- Right wing panel of a 2.8 kg drone that cruises at 18 m/s; it must lift about 13 N there.
- Datum: aircraft middle plane, the wing's leading edge and underside.
- Starts at the body's stub, 54 mm out, where the section runs from 11.5 ahead of the datum to 190 aft. The tip must stay within 675 mm.
- Holds a spar sleeve, 12 mm across and 400 long, 50 aft and 9 up. The sleeve takes the rotor loads. Three foam covers, 112 x 20 x 3 mm, close its groove from below; they start 78, 237 and 349.4 out.
- A rib 2.5 mm thick is glued into the root. Its collar, 16 across, closes round the sleeve and ends 76 out. Its two lugs, 76 out and 18 and 129 aft, are screwed from above to tongues of the body's frame. It also holds the wing's plug, 77 aft and 8 up, and the socket of a 6 mm rear joiner, 112 aft and 6.5 up, which ends 94 out.
- A rotor nacelle closes round the wing at 213.5 out. Its anchor, 29 x 45.5 mm and 14.5 high, starts 21 aft. The anchor's collar, 16 across and 42 long, closes round the sleeve, and two nacelle posts, 7.8 across, 9 to each side and 28 aft, reach into the anchor from above.
- Aileron: 260 long, 38 chord, middle 410 out, three hinge points 105 apart, ±20°.
- Aileron servo: 50 ahead of the hinge, 83 inboard of its middle.
- Compass 22 x 18 x 6 at 472 out, 78 aft.
- Leads run from root to nacelle, servo and compass.
- 300 a year; must survive knocks.

Moulded EPP bead foam takes knocks and forms the airfoil and all its pockets in one shot. The flat underside makes that possible: spar groove, anchor room, servo and compass pockets and lead channels all open downward, with 1.5° of draft. The spar groove's sides have only about 1° and its ends none, but foam this soft still comes off the mould.

The chord tapers from the stub to about 141 mm, and the tip ends 600 mm out. The panel has 0.087 m², so 13 N at 18 m/s needs a lift coefficient of about 0.75. The section is about 12% thick, which buries the 12 mm sleeve with foam above it. Over the rear 55% the upper side is a plain wedge down to a 3 mm trailing edge, the thinnest that beads fill. The tip sweeps upward.

Beads won't fill edges thinner than those 3 mm, so the lips beside the spar covers are left out. Between the first cover and the root's plug room, a lip would be only 1.3 mm thick. Beside the second cover, it would be 1.3 mm at the servo's lead channel and 2.3 mm at the room where that channel ends. Where covers end at the rooms for the rib's and the anchor's collars, the lips would be 1.5 to 2 mm. The covers keep their ledges without them. With the plug in the middle of its room, the wall between that room and the rib's collar would be 2.8 mm at its foot. The room's front wall therefore lies 0.3 mm further aft, which makes it 3.1 mm and leaves the plug 1 mm to spare there behind the rib. Over the nacelle's lead slot the leading edge would run out to nothing, so it is cut back 6 mm across the 15 mm slot. The foam starts 3.2 mm thick there, and the nacelle hides the cut.

The aileron's room has ends that lean 3° where the mould halves shut, and a bevelled front wall that leaves a V groove for movement. The three hinge holes, 2.6 mm across, lie along the moulding, so they are drilled afterwards.

CAD program (CadQuery, mm):

```python
"""Wing right.

Drawn as the left wing and mirrored at the end, so the finished part lies at -x.
y runs aft from the leading edge, and z up from the floor, which is 69.5 below the wing's underside.
"""

import math
import cadquery as cq

DRAFT = 1.5  # of pockets in foam; the spar groove's sides have about 1
SHUT_DRAFT = 3  # of openings in foam, where the mould's halves shut on each other
GAP = 0.2  # glue line round what is let into foam
FIT = 0.3  # play round the nacelle's posts
TRAILING_Y, TRAILING_SWEEP = 195, 5.6
WING_Z, NOSE_Z, WEDGE = 69.5, 78, 9.6
EDGE_T = 3  # of all trailing edges: the thinnest wall that beads fill
ROOT_X, ROOT_PLAY = 54, 0.1
ROOT_FILLET = [(46, -17), (54, -11.5), (62, -7), (70, -3.4), (78, -1), (86, 0)]
TIP = [(560, 2.5, 78.3, 140.1, 72.4, 0.96), (568, 14, 80.2, 139.5, 74, 0.84), (576, 33, 83, 139.6, 76.8, 0.67), (584, 61, 86.4, 140.4, 81.3, 0.5),
       (592, 97, 90.8, 142.2, 88.2, 0.36), (600, 136, 95, 145, 96.8, 0.28)]
TIP_X, TIP_EDGE_T = 552, 5.5  # where it is steep, its trailing edge is so high
SPAR_Y = 50
SPAR_Z = 78.5
SLEEVE_D = 12
SLEEVE_L = 400
PIN_Y, PIN_Z, PIN_D, PIN_L = 112, 76, 6, 184  # rear joiner
COLLAR_D, ROOT_COLLAR_X = 16, 76  # root rib and nacelle anchor close round the sleeve, which takes the rotor's moment in torsion
COVER_W, COVER_T, COVER_L = 20, 3, 112  # three strips close each spar groove
COVER_X = [78, 237, 349.4]
WING_SCREW_X, WING_SCREWS = 76, [(18, 81), (129, 75.5)]  # y, and z where the rib's lug lies on the frame's tongue
RIB_T, LUG_W, LUG_T = 2.5, 10, 2
RIB_OUTLINE = [(12, 70.3), (136, 70.3), (136, 77.5), (84, 86.3), (50, 88.5), (12, 84)]
PLUG_Y = 77
PLUG_Z = 77.5
PLUG_H = 8
PLUG_FLOAT = 0.4
LATCH_W = 27.6
LATCH_BARB = 1.1
PLUG_STOP = 1.3
PLUG_ROOM = (LATCH_W + 2 * (LATCH_BARB + PLUG_FLOAT + GAP), PLUG_H + 2 * (PLUG_STOP + PLUG_FLOAT + GAP))
PLUG_FRONT = PLUG_Y - PLUG_ROOM[0] / 2 + 0.3  # so far aft that beads fill the wall to the rib's collar
COMPASS, COMPASS_AT = (22, 18, 6), (472, 78)  # far from all heavy leads
GROOVES = [([(ROOT_X, PLUG_Y), (213, PLUG_Y)], 11, 79), ([(213, 75), (240, 70), (296, 70), (306, 64)], 4, 76.5),
           ([(213, 80), (300, 102), (355, 102), (448, COMPASS_AT[1]), COMPASS_AT], 2.4, 73.5)]
HINGE_GAP = 0.8
HINGE_HOLE = (2.6, 14)
AILERON_X = 410
AILERON_L = 260
AILERON_CHORD = 38
AILERON_HORN = -65  # along the hinge from its middle, as are the hinge points
AILERON_POINTS = (-105, 0, 105)
TAIL_CHORD, TAIL_WEDGE = 33, 3  # of elevator and rudder
ROD_L = 50
ROD_BEND = 2.4
ROD_CROSS = 2
ROD_JOG = ROD_BEND + ROD_CROSS / 2  # from the servo's arm to the rod and the horn
NACELLE_X = 213.5
KEEL_Y = 86
POST_X = 9
POST_Y = 28
POST_Z = 82.5
POST_D = 7.8
ANCHOR_HALF = 14.5
ANCHOR_Y = (21, 66.5)
ANCHOR_Z = 84
ANCHOR_COLLAR = 21
SERVO_L, SERVO_W, SERVO_UP, SERVO_DOWN, SERVO_AXIS = 22.8, 12.2, 6.8, 15.9, 6.1
SERVO_EARS = 32.3
SERVO_EAR_T = 2.5
SERVO_COLLAR = 4
SERVO_SPLINE_L = 3
SERVO_ARM_T = 1.5
SERVO_MID = SERVO_AXIS - SERVO_L / 2
SERVO_TOP = SERVO_UP + SERVO_COLLAR + SERVO_SPLINE_L + 1.2
SERVO_ARM_Z = SERVO_TOP - SERVO_ARM_T / 2
AILERON_SERVO_Z = 74


def tan(degrees):
    return math.tan(math.radians(degrees))


def cos(degrees):
    return math.cos(math.radians(degrees))


def trailing_edge(x):
    return TRAILING_Y - x * tan(TRAILING_SWEEP)


AILERON_T = EDGE_T + AILERON_CHORD / cos(TRAILING_SWEEP) * tan(WEDGE)
AILERON_SLOPE = math.degrees(math.atan2(AILERON_T - EDGE_T, AILERON_CHORD))
AILERON_Y = trailing_edge(AILERON_X) - AILERON_CHORD / cos(TRAILING_SWEEP)
TAIL_T = EDGE_T + 2 * TAIL_CHORD * tan(TAIL_WEDGE)
HINGE_DEPTH = TAIL_T / 2  # of all hinge pins under the taped face
AILERON_PINS = [cq.Location((x, 0, -HINGE_DEPTH), (1, 0, 0), -AILERON_SLOPE) for x in AILERON_POINTS]
AILERON_HINGE = cq.Location((AILERON_X, AILERON_Y, WING_Z + AILERON_T), (0, 0, 1), -TRAILING_SWEEP)


def servo_ahead(drop):
    """How far a servo's axis lies ahead of the hinge when it is so much lower: arm and horn are parallel."""
    return math.sqrt(ROD_L**2 - drop**2)


def aileron_servo():
    """The servo lies on its side with its output toward the wing tip and its long end aft."""
    drop, along = WING_Z + AILERON_T - HINGE_DEPTH - AILERON_SERVO_Z, AILERON_HORN - ROD_JOG - SERVO_ARM_Z
    return (AILERON_HINGE * cq.Location((along, -servo_ahead(drop), -HINGE_DEPTH - drop))).toTuple()[0]


def around(middle, size):
    return middle - size / 2, middle + size / 2


def pocket(x, y, top, draft=DRAFT):
    """A drafted pocket that opens downward; x and y are its sizes at the top."""
    floor = WING_Z - 3
    grow = 2 * (top - floor) * tan(draft)
    return (
        cq.Workplane("XY", origin=((x[0] + x[1]) / 2, (y[0] + y[1]) / 2, floor))
        .rect(x[1] - x[0] + grow, y[1] - y[0] + grow)
        .extrude(top - floor, taper=draft)
    )


def groove(points, width, top):
    """Drafted slots that open downward, from point to point."""
    return [
        pocket((-1, math.dist(a, b) + 1), around(0, width), top)
        .rotate((0, 0, 0), (0, 0, 1), math.degrees(math.atan2(b[1] - a[1], b[0] - a[0])))
        .translate((a[0], a[1], 0))
        for a, b in zip(points, points[1:])
    ]


def wing_section(x, nose=0, tip=None):
    """The airfoil at x. nose: y of its leading edge; tip: a row of TIP."""
    chord, top, floor = trailing_edge(TIP_X if tip else x), WING_Z + EDGE_T, WING_Z

    def wedge(share):
        return share * chord, top + (1 - share) * chord * tan(WEDGE)

    def place(y, z):
        if not tip:
            return cq.Vector(x, y, z)
        front, front_z, back, back_z, thick = tip[1:]
        u = y / chord
        rise = (z - NOSE_Z - u * (top - NOSE_Z)) * thick - (1 - thick) * TIP_EDGE_T * u * (z == floor)
        return cq.Vector(x, front + u * (back - front), front_z + u * (back_z - front_z) + rise)

    upper = [place(*p) for p in ((nose, NOSE_Z), (nose, NOSE_Z + 0.036 * chord), wedge(0.21), wedge(0.45))]
    lower = [place(*p) for p in ((0.2 * chord, floor), (0.06 * chord, floor), (nose, floor + 2.5), (nose, NOSE_Z))]
    tail = [upper[-1], place(chord, top), place(chord, floor), lower[0]]
    return cq.Wire.assembleEdges(
        [cq.Edge.makeBezier(upper), *(cq.Edge.makeLine(a, b) for a, b in zip(tail, tail[1:])), cq.Edge.makeBezier(lower)]
    )


def wing_skin():
    root = cq.Solid.makeLoft([wing_section(x, nose) for x, nose in ROOT_FILLET])
    panel = cq.Solid.makeLoft([wing_section(*ROOT_FILLET[-1]), wing_section(TIP_X)], True)
    tip = cq.Solid.makeLoft([wing_section(TIP_X), *(wing_section(row[0], tip=row) for row in TIP)])
    return cq.Workplane(obj=root).union(panel).union(tip)


def surface_cutout(length, chord, thick, bevel):
    """The room of a control surface, in its hinge frame: the V groove opens away from the tape."""
    rings = []
    for z, drop in ((1, 0), (-thick - 6, thick + 7)):
        x0, x1 = around(0, length + 2 + 2 * drop * tan(SHUT_DRAFT))
        y0, y1 = -HINGE_GAP - (drop - 1) * tan(bevel), chord + 25 + drop * tan(SHUT_DRAFT)
        corners = [cq.Vector(x0, y0, z), cq.Vector(x1, y0, z), cq.Vector(x1, y1, z), cq.Vector(x0, y1, z)]
        rings.append(cq.Wire.makePolygon(corners, close=True))
    return cq.Solid.makeLoft(rings, True)


def wing_hollows():
    """Grooves and pockets that open to the underside"""
    rib, screw, anchor = ROOT_X + ROOT_PLAY + RIB_T, WING_SCREW_X + LUG_W / 2 + GAP, around(NACELLE_X, 2 * (ANCHOR_COLLAR + GAP))
    up = cq.Vector(0, 0, 1)
    hollows = [pocket((30, ROOT_X + ROOT_PLAY), (-30, 210), 94),
               surface_cutout(AILERON_L, AILERON_CHORD, AILERON_T, 10).moved(AILERON_HINGE)]
    hollows.append(
        cq.Workplane("YZ", origin=(ROOT_X - 2, 0, 0))
        .polyline([(11.5, 66), (136.5, 66), *RIB_OUTLINE[2:]])
        .close()
        .offset2D(0.01, "intersection")
        .extrude(rib - ROOT_X + 2)
    )
    for y, z, d, x in ((SPAR_Y, SPAR_Z, SLEEVE_D + GAP, (ROOT_X, rib + SLEEVE_L - 2)), (PIN_Y, PIN_Z, PIN_D + 3 + GAP, (ROOT_X, PIN_L / 2 + 2.5)),
                       (SPAR_Y, SPAR_Z, COLLAR_D + GAP, (ROOT_X, ROOT_COLLAR_X + GAP)), (SPAR_Y, SPAR_Z, COLLAR_D + GAP, anchor)):
        lean = (z - 66) * tan(DRAFT)
        hollows.append(
            cq.Workplane("YZ", origin=(x[0], 0, 0))
            .polyline([(y - d / 2 - lean, 66), (y + d / 2 + lean, 66), (y + d / 2, z + d / 2), (y - d / 2, z + d / 2)])
            .close()
            .extrude(x[1] - x[0])
            .edges("|X and >Z")
            .fillet(d / 2 - 0.2)
        )
    hollows += [pocket((COVER_X[0] - GAP, COVER_X[0] + COVER_L + GAP), around(SPAR_Y, COVER_W + GAP), WING_Z + COVER_T),
                pocket((COVER_X[1] - GAP, COVER_X[2] + COVER_L + GAP), around(SPAR_Y, COVER_W + GAP), WING_Z + COVER_T)]
    # Lips too thin for beads are left out beside the covers: at the collars' rooms, the plug room and the servo's leads
    for x, y in (((ROOT_COLLAR_X, COVER_X[1]), around(SPAR_Y, COLLAR_D + GAP)), ((ROOT_COLLAR_X, rib + 31), (SPAR_Y, 62)), ((303, 314), (SPAR_Y, 65))):
        hollows.append(pocket(x, y, WING_Z + COVER_T))
    for y, z in WING_SCREWS:
        hollows += [pocket((ROOT_X, screw), around(y, LUG_W + 2 * GAP), z + LUG_T),
                    cq.Solid.makeCone(6.3 / 2, 5.8 / 2, 92 - z, cq.Vector(WING_SCREW_X, y, z), up)]
    hollows += [pocket((ROOT_X, rib + 30), (PLUG_FRONT, PLUG_Y + PLUG_ROOM[0] / 2), PLUG_Z + PLUG_ROOM[1] / 2),
                pocket(around(NACELLE_X, 15), (-6, SPAR_Y), 80),
                pocket(around(NACELLE_X, 15), (-6, 6), 86, draft=SHUT_DRAFT),  # cuts back the leading edge, which would run out to nothing
                pocket(around(NACELLE_X, 2 * ANCHOR_HALF + GAP), (ANCHOR_Y[0] - GAP, ANCHOR_Y[1] + GAP), ANCHOR_Z),
                pocket(around(NACELLE_X, 24), (ANCHOR_Y[1] - 2, KEEL_Y - 2.5), 79.5),
                pocket(around(COMPASS_AT[0], COMPASS[0] + 2 * GAP), around(COMPASS_AT[1], COMPASS[1] + 2 * GAP), WING_Z + COMPASS[2])]
    hollows += [slot for row in GROOVES for slot in groove(*row)]
    hollows += [cq.Solid.makeCone((POST_D + 0.5) / 2, (POST_D + FIT) / 2, 93 - POST_Z, cq.Vector(NACELLE_X + way * POST_X, POST_Y, POST_Z), up)
                for way in (1, -1)]
    servo_x, servo_y, _ = aileron_servo()
    top = AILERON_SERVO_Z + SERVO_W / 2
    servo = [pocket((-SERVO_DOWN - GAP, SERVO_TOP + 6), around(-SERVO_MID, SERVO_L + 2 * GAP), top),
             pocket((-GAP, SERVO_EAR_T + GAP), around(-SERVO_MID, SERVO_EARS + 2 * GAP), top),
             pocket((-SERVO_DOWN - 8, 8 - SERVO_DOWN), (-SERVO_AXIS - 7, 0), 77)]
    hollows += [room.rotate((0, 0, 0), (0, 0, 1), -TRAILING_SWEEP).translate((servo_x, servo_y, 0)) for room in servo]
    return hollows


def hinge_holes():
    """Drilled after moulding, forward into the panel"""
    hole = cq.Solid.makeCylinder(HINGE_HOLE[0] / 2, HINGE_HOLE[1], cq.Vector(0, 0, 0), cq.Vector(0, -1, 0))
    return [hole.moved(AILERON_HINGE * pin) for pin in AILERON_PINS]


wing = wing_skin()
for hollow in wing_hollows() + hinge_holes():
    wing = wing.cut(hollow)

result = wing.mirror("YZ")
```
